An encoder reads the angle of a small motor from a magnet on the shaft's rear end, and this part carries that magnet. From the motor's rear face: the 5 mm shaft ends flush with it, inside a 9 mm bore whose bearing lies 3.5 mm deep. The sensor's circuit board is 5 mm behind the face, and its chip needs 1.5 mm of that. The magnet is a disc, 6 mm across and 2.5 mm thick, magnetised across its diameter. It turns at 1,800 rpm and must stay centred and at a fixed distance. We need 500 a year.

The holder must not short-circuit the magnet's field, so it is non-magnetic: C360 brass, which also turns cleanly. Outside it is 8 mm in diameter, leaving 0.5 mm all round in the motor's bore.

One end has a 5 mm bore, 2.5 mm deep, bonded to the shaft. A 0.5 mm web stops on the shaft's end and fixes the magnet's distance without a gauge. The other end has a 6.1 mm seat, 2.5 mm deep, so the magnet finishes flush. The magnet is bonded in too, since the seat's 0.1 mm of play would let it turn. The holder ends 3 mm behind the motor's face, which leaves 2 mm to the board.

A 3 mm hole through the web lets air out as the holder is pushed onto the shaft. The outside and shaft bore are turned first; the magnet's seat follows with the piece held true in a collet.

The model, in build123d:

```python
"""Magnet holder. Origin: the end that goes on the motor's rear shaft."""

from build123d import *

LEAD_IN = 0.3  # chamfer on bores and spigots
SHAFT_D = 5
HOLDER_D, HOLDER_GRIP, MAGNET_SEAT_D = 8, 2.5, 6.1
HOLDER_WEB, HOLDER_VENT_D = 0.5, 3  # the web stops on the shaft's end and carries the magnet
MAGNET_T = 2.5
UP = (Align.CENTER, Align.CENTER, Align.MIN)


def rims(part, diameter, z):
    """The circular edges of that diameter at that height."""
    circles = part.edges().filter_by(GeomType.CIRCLE)
    return [e for e in circles if abs(2 * e.radius - diameter) < 1e-4 and abs(e.arc_center.Z - z) < 1e-4]


with BuildPart() as holder:
    Cylinder(HOLDER_D / 2, HOLDER_GRIP + HOLDER_WEB + MAGNET_T, align=UP)
    Hole(HOLDER_VENT_D / 2)
    Cylinder(SHAFT_D / 2, HOLDER_GRIP, align=UP, mode=Mode.SUBTRACT)
    with Locations((0, 0, HOLDER_GRIP + HOLDER_WEB)):
        Cylinder(MAGNET_SEAT_D / 2, MAGNET_T, align=UP, mode=Mode.SUBTRACT)
    chamfer(rims(holder, SHAFT_D, 0), LEAD_IN)

result = holder.part
```
